This arm is one half of a pair of toenail nippers, with a jaw in front of the pivot and a handle behind it. Measured from the pivot centre at mid-thickness, x runs along the handle and y away from the line where the jaws meet. The arm laps its partner in a 9 mm thick head and swings 25° on a 7 mm journal, whose 9.8 × 1.5 mm head must lie flush. It also carries a spring peg with a 2.5 mm shank at (27, 10.3), under a barrel spring up to 9.7 mm across; a leaf spring on a 2 mm rivet at (72, 18.2); and a 1.52 mm thick latch on a 2 mm cross pin at (102, 13.3).

The hand squeezes with up to 200 N at x = 75. The edge must be at least 15 mm long and close within 0.03 mm. The tool is steam sterilised at 134 °C, and 20,000 arms are needed a year.

A cutting edge and a comfortable handle in one piece call for a hardenable stainless steel and a formed shape, so I drop forge the arm in 420. The parting lies in the middle plane. The dies also give the rounded back and nine grip flutes on each side.

The head is milled to 9 mm and cut away to half thickness for the lap. After hardening, lap and bore are ground. The edge is 16.6 mm long, with a 25° hollow bevel and an underside of 50 mm radius that suits a toe. It is ground after riveting, because only the pair can be closed to 0.03 mm. A short flat behind the heel takes hard squeezes.

A hollow of 10.7 mm radius makes room for the spring. At the peg hole there, 200 N × 48 mm on about 39 mm³ gives 250 MPa. The handle is weakest where it runs into the lap, 4.5 mm thick and 7.4 mm across: 200 N × 67 mm on about 41 mm³ gives 330 MPa, still far below the yield of hardened 420.

The end is 10 mm thick at the cross pin, with a 1.7 mm sawn slot that leaves the latch 0.09 mm each side.

The part in build123d (millimetres):

```python
"""Lower arm."""

from functools import cache
from math import cos, hypot, radians, sin, sqrt, tan
from build123d import *

SWING = 25
THICK = 9
JOINT_R, WALL_GAP = 9.6, 0.15  # without the small radius that the wheel leaves at the foot of the lap's wall
STOP_ANGLE, STOP_H, STOP_SLOPE = 43, 1, 40  # the plate's rear corner, which meets the other arm's shoulder when open
SHOULDER_Y, STOP_CLEAR = 2, 0.25  # where that shoulder begins; the corner's height over the lap
TIP_X = -30.7
HEAD_SIDE = [(TIP_X, 0, 0), (-25, 7.6, 15), (9.2, 6.2, 17), (18, 18.6, 0)]
LEAF_FLAT = [(66, 17.4, 60), (86, 19.9, 35)]
HANDLE_INSIDE = [(0, 0, 0), (17, 3.1, 0), (57, 15.3, 100), *LEAF_FLAT, (96.5, 19.2, 4), (99.5, 11.2, 5),
                 (108.5, 10.8, 2.8), (104, 23, 0)]
CORNER_R = 1.7  # inside corners of the outline
SPRING_X, HOLLOW_R = 27, 10.7
FORGING = [(-32.2, -2.6, 1.5, 5.3, 1.4), (-27, -5.9, 1.5, 5.3, 1.4), (-21, -8.3, 1.5, 5.3, 1.4),
           (-15, -8.6, 1.7, 5.3, 1.4), (-11, -8.4, 4, 5.3, 1.4), (-7, -8.2, 8, 5.3, 1.5), (-1, -8, 8, 5.3, 1.5),
           (7, -9.2, 9, 5.3, 1.8), (12, -5, 10.8, 5.3, 7), (16, -1, 14.1, 4.6, 11), (21, 3, 17.2, 4.1, 7.5),
           (27, 5.7, 18.1, 4.4, 5.8), (33, 6.8, 17.3, 4.4, 5.6), (39, 8.6, 16.6, 4.7, 5), (47, 11, 18, 5.2, 4),
           (58, 14.2, 20.8, 5.9, 3.7), (70, 16.6, 23.8, 6.4, 4.3), (82, 18, 25.3, 6.5, 4.3),
           (92, 18.3, 24.4, 6.1, 3.4), (98, 16.4, 22.2, 5.6, 3.2), (104, 12.8, 18.3, 5.3, 2.9),
           (108.4, 9.7, 14.4, 5.2, 2.1)]
SECTIONS = 48
DRAFT, FORGED_R, STOCK = 9, 1.4, 0.8
LUG = [(94.5, 20.4, 0), (98.6, 9.9, 6), (108.2, 9.7, 3.5), (108.2, 13.6, 0), (104, 16.5, 0), (98, 19.6, 0)]
LUG_THICK = 10
CROTCH_CUT = [(8.5, -10, 0), (11.7, 1.1, 3), (22, 2.9, 0), (22, -10, 0)]  # behind the knuckle
STEP_W, STEP_SLANT = 16.4, 22  # the forged step of the lap
WEB_Z = -2.7  # the forged jaw: its floor along the edge, its section (y, z) and its nose (x, z)
FORGED_BEVEL = [(-3.4, WEB_Z, 7), (-5.8, THICK, 0)]
FORGED_NOSE = [(-31, WEB_Z, 3), (-23.5, 3.2, 25), (-10, THICK, 0)]
FLUTES, FLUTE_X, FLUTE_PITCH = 9, 57.5, 4.25
FLUTE_Z, FLUTE_SLANT, FLUTE_R, FLUTE_DEPTH = 5, 43, 2.2, 0.55  # mirrored on the underside
EDGE_X, EDGE_Z, EDGE_R = -22.3, 0.9 - THICK / 2, 50  # the concave edge: its highest point and its radius
EDGE_T = 0.05  # the land on which the edges meet
TIP_LEAD = 0.03  # degrees: the tips touch first, then the edges, and the anvils take a hard squeeze
HEEL_AT, THROAT_AT, THROAT_L = (-12.9, 1.25), (-10.1, 3.6), 7.4  # the anvil stands between these two reliefs
BEVEL = (10, 25, 0.1, -12.4)  # the wheel's radius, the wedge angle, the land that it leaves, x of its end
FACET = (4.5, 28, EDGE_T, -12.6)  # a waisted wheel, which follows the edge and leaves a facet at tip and heel
WHEEL_LEAN, WHEEL_CORNER = 8, 2.5
NOSE_AT, NOSE_R = (-8.4, -24.2), 30
BORE_D = 7
LAP_PLAY = 0.01
HEAD_D = 10
HEAD_H = 1.5
PIN_D, PIN_L = 2, 8  # the plain half leads and crosses the slot, the grooved half grips the near cheek
PIN_AT = (102, 13.3)  # hinge and catch
SAW_D, SAW_AT = 40, (104, 5)
FORK_W = 1.7
LEAF_X = 72
STUD_D = 2
STUD_L = 4
PEG_D = 2.5
PEG_HOLE_L = 4.5
COLLAR_R = 2.8
PEG_Y = sqrt(HOLLOW_R**2 - COLLAR_R**2)
UNDER_AT = (EDGE_X, 0, EDGE_Z - EDGE_R)
PEG_SEAT = Pos(SPRING_X, PEG_Y) * Rot(X=90)
FLAT_FROM, FLAT_TO = (Vector(corner[:2]) for corner in LEAF_FLAT)
FLAT = FLAT_TO - FLAT_FROM
LEAF_SEAT = Plane(FLAT_FROM + FLAT * (LEAF_X - FLAT_FROM.X) / FLAT.X, x_dir=FLAT, z_dir=(FLAT.Y, -FLAT.X, 0)).location
DOWN = (Align.CENTER, Align.CENTER, Align.MAX)


def slope(angle):
    return tan(radians(angle))


def outline(corners):
    with BuildSketch() as sketch:
        with BuildLine():
            FilletPolyline([c[:2] for c in corners], radius=[c[2] for c in corners], close=True)
        make_face()
    return sketch.face()


def drilled(diameter, depth, point=118):
    """A blind hole down from z = 0, with the drill's point."""
    r = diameter / 2
    with BuildPart() as hole:
        with BuildSketch(Plane.XZ):
            Polygon((0, 1), (0, -depth - r / slope(point / 2)), (r, -depth), (r, 1), align=None)
        revolve()
    return hole.part


def sections():
    """The forging above its parting, at even steps on smooth curves through its rows."""
    guides = [Edge.make_spline([(row[0], row[k]) for row in FORGING]) for k in range(1, 5)]
    for k in range(SECTIONS):
        x = FORGING[0][0] + (FORGING[-1][0] - FORGING[0][0]) * k / (SECTIONS - 1)
        inner, back, half, crown = (g.find_intersection_points(Axis((x, -50, 0), (0, 1, 0)))[0].Y for g in guides)
        lean = half * slope(DRAFT)
        ridge, shoulder = inner + lean + FORGED_R, (inner + lean * (1 - FORGED_R / half), half - FORGED_R)
        flank = back - lean * max(0, 1 - crown / half)  # a round back needs no draft
        curves = ([(inner, 0), shoulder],
                  [shoulder, (inner + lean, half), (ridge, half)],
                  [(ridge, half), (back - crown, half)],
                  [(back - crown, half), (back - 0.65 * crown, half), (flank, 0.55 * half), (back, 0)],
                  [(back, 0), (inner, 0)])
        yield Face(Wire([Edge.make_bezier(*((x, y, z) for y, z in points)) for points in curves]))


@cache
def half_bar():
    """One side of the forging's parting, without what is sunk into the head."""
    with BuildPart() as half:
        bar = loft(list(sections()))
        for row, way in ((FORGING[0], 1), (FORGING[-1], -1)):  # draft on both ends
            split(bisect_by=Plane((row[0] + way * 0.1, 0, 0), z_dir=(way, 0, -slope(DRAFT))))
        extrude(outline(LUG), LUG_THICK / 2, dir=(0, 0, 1), taper=DRAFT)
        with BuildSketch(), Locations((SPRING_X, 0)):
            Circle(HOLLOW_R - STOCK)
        extrude(amount=THICK, taper=-DRAFT, mode=Mode.SUBTRACT)
        extrude(outline(CROTCH_CUT), THICK, dir=(0, 0, 1), taper=-DRAFT, mode=Mode.SUBTRACT)
        for k in range(FLUTES):
            point, normal = bar.find_intersection_points(Axis((FLUTE_X + k * FLUTE_PITCH, 40, FLUTE_Z), (0, -1, 0)))[0]
            skin = Plane(point, x_dir=normal.cross(Axis.Z.direction), z_dir=normal).location
            with Locations(skin * Rot(Z=-FLUTE_SLANT) * Pos(Z=FLUTE_R - FLUTE_DEPTH)):
                Cylinder(FLUTE_R, 3 * FLUTE_PITCH, rotation=(0, 90, 0), mode=Mode.SUBTRACT)
    return half.part


def forged_jaw():
    """What the die sinks into a jaw whose bevel faces +z: the bevel, down to a web along the edge, and the nose."""
    with BuildPart() as sunk:
        with BuildSketch(Plane.YZ):
            add(outline([(3, WEB_Z, 0), *FORGED_BEVEL, (3, THICK, 0)]))
        extrude(amount=TIP_X - 5)
        split(bisect_by=Plane((BEVEL[3] - STOCK, 0, 0), z_dir=(-1, 0, slope(WHEEL_LEAN))))
        with BuildSketch(Plane.XZ):
            add(outline([(TIP_X - 5, WEB_Z, 0), *FORGED_NOSE, (TIP_X - 5, THICK, 0)]))
        extrude(amount=JOINT_R, both=True)
    return sunk.part


@cache
def forging(top):
    """The trimmed forging; top is 1 or -1, the way along z that the bevel faces."""
    floor = STEP_W / 2 - THICK / 2 * slope(DRAFT)
    mouth = STEP_W - floor
    with BuildPart() as part:
        add(half_bar())
        mirror(about=Plane.XY)
        with BuildSketch(Plane.XZ.rotated((0, 0, STEP_SLANT))), Locations((0, -STOCK)):
            add(outline([(-mouth, -THICK, 0), (mouth, -THICK, 0), (floor, 0, 3), (-floor, 0, 3)]))
        extrude(amount=2 * JOINT_R, both=True, mode=Mode.SUBTRACT)
        add(forged_jaw() if top > 0 else forged_jaw().mirror(Plane.XY), mode=Mode.SUBTRACT)
    return part.part


def knuckle(gap):
    """The round of the joint and the corner that stands out of it."""
    face = Rot(Z=-STOP_ANGLE) * Pos(X=JOINT_R + STOP_H / 2) * Rot(Z=STOP_SLOPE)
    with BuildSketch() as sketch:
        with Locations(face):
            Rectangle(JOINT_R, JOINT_R, align=(Align.MAX, Align.CENTER))
        Circle(JOINT_R + STOP_H + gap, mode=Mode.INTERSECT)
        Circle(JOINT_R + gap)
        fillet(sketch.vertices().sort_by_distance(face.position)[:2], CORNER_R)
    return sketch.face()


@cache
def plan(stock=0):
    """The outline of an arm, with stock on the jaw's closing face; it passes well clear of the handle's back."""
    with BuildSketch() as shut:
        add(outline([(120, 0, 0), (120, 40, 0), (20, 40, 0), *HEAD_SIDE[::-1]]))
        mirror(about=Plane.XZ)
    with BuildSketch() as sketch:
        add(knuckle(0))
        with Locations(Pos(TIP_X, stock) * Rot(Z=-TIP_LEAD)):
            Rectangle(-TIP_X, JOINT_R, align=(Align.MIN, Align.MAX))
        add(outline([*HANDLE_INSIDE, (90, 35, 0), (0, 35, 0)]))
        add(shut.sketch, mode=Mode.INTERSECT)
        with Locations((SPRING_X, 0)):
            Circle(HOLLOW_R, mode=Mode.SUBTRACT)
        with Locations(HEEL_AT):
            Circle(CORNER_R, mode=Mode.SUBTRACT)
        with Locations(THROAT_AT):
            SlotOverall(THROAT_L, 2 * CORNER_R, rotation=90, mode=Mode.SUBTRACT)
        fillet(sketch.vertices().sort_by_distance((JOINT_R, CORNER_R))[0], CORNER_R)
    return sketch.face()


def shoulders():
    """The room for the other arm's knuckle, as far as it opens."""
    with BuildSketch() as sketch:
        add(knuckle(WALL_GAP).rotate(Axis.Z, SWING).rotate(Axis.X, 180))
        with Locations((0, SHOULDER_Y)):
            Rectangle(1.5 * JOINT_R, 1.5 * JOINT_R, align=(Align.MIN, Align.MAX))
    return sketch.face()


def lap():
    """What is cut from -z: the round lap face bears, and the stop corner passes clear of the floor beside it."""
    with BuildPart() as cut:
        extrude(Pos(Z=-STOP_CLEAR / 2) * shoulders(), THICK, dir=(0, 0, -1))
        with Locations((0, 0, LAP_PLAY / 2)):
            Cylinder(JOINT_R + WALL_GAP, THICK, align=DOWN)
        with BuildSketch(Plane.XY.offset(STOP_CLEAR)):
            Rectangle(JOINT_R, JOINT_R, align=(Align.MIN, Align.MAX))
            Circle(JOINT_R + WALL_GAP / 3, mode=Mode.SUBTRACT)
        extrude(amount=-THICK)
    return cut.part


def wheel(radius, angle, land, end, waisted=False):
    """A point on the axis of a wheel that lies along x in the bevel, and its half section in (x, r)."""
    centre = Vector(0, radius * sin(radians(angle)), EDGE_Z + land + radius * cos(radians(angle)))
    rim = []
    for x in (TIP_X - 0.5, EDGE_X, end):
        drop = waisted * (EDGE_R - sqrt(EDGE_R**2 - (x - EDGE_X) ** 2))
        rim.append((x, hypot(centre.Y, centre.Z - EDGE_Z - land + drop)))
    with BuildSketch() as sketch:
        with BuildLine():
            ThreePointArc(rim) if waisted else Line(rim[::2])
            Polyline(rim[0], (rim[0][0], 0), (end + rim[2][1] * slope(WHEEL_LEAN), 0), rim[2])
        make_face()
        fillet(sketch.vertices().sort_by_distance(rim[2])[0], WHEEL_CORNER)
    return centre, sketch.face()


@cache
def jaw_cuts():
    """What is ground from a jaw whose bevel faces +z."""
    with BuildPart() as hollows:
        for centre, section in (wheel(*BEVEL), wheel(*FACET, waisted=True)):
            revolve(Pos(centre) * section, Axis(centre, (1, 0, 0)))
    with BuildPart() as nose:
        with BuildSketch(Plane.XZ), Locations(NOSE_AT):
            Rectangle(NOSE_R + 1, NOSE_R + 1, align=(Align.MAX, Align.MIN))
            Circle(NOSE_R, mode=Mode.SUBTRACT)
        extrude(amount=JOINT_R, both=True)
    with BuildPart() as underside, Locations(UNDER_AT):
        Cylinder(EDGE_R, 2 * JOINT_R, rotation=(90, 0, 0))
    return hollows.part, nose.part, underside.part


def arm(top, slot):
    """What both arms share."""
    with BuildPart() as part:
        add(forging(top))
        with Locations((SPRING_X, 0, THICK), (SPRING_X, 0, -THICK)):  # the flats of the head run out in the handle
            Box(70, 50, THICK, align=(Align.MAX, Align.CENTER, Align.CENTER), mode=Mode.SUBTRACT)
        extrude(plan(), THICK, both=True, mode=Mode.INTERSECT)
        add(lap(), mode=Mode.SUBTRACT)
        for cut in jaw_cuts():
            add(cut if top > 0 else cut.mirror(Plane.XY), mode=Mode.SUBTRACT)
        with Locations(SAW_AT):
            Cylinder(SAW_D / 2, slot, mode=Mode.SUBTRACT)
        with Locations(Plane((*PIN_AT, -top * LUG_THICK / 2), z_dir=(0, 0, -top))):
            add(drilled(PIN_D, PIN_L, 140), mode=Mode.SUBTRACT)
        with Locations(PEG_SEAT):
            add(drilled(PEG_D, PEG_HOLE_L), mode=Mode.SUBTRACT)
    return part.part


with BuildPart() as part:
    add(arm(-1, FORK_W))
    with Locations((0, 0, THICK / 2)):
        CounterBoreHole(BORE_D / 2, HEAD_D / 2, HEAD_H)
    with Locations(LEAF_SEAT):
        add(drilled(STUD_D, STUD_L), mode=Mode.SUBTRACT)

result = part.part
```
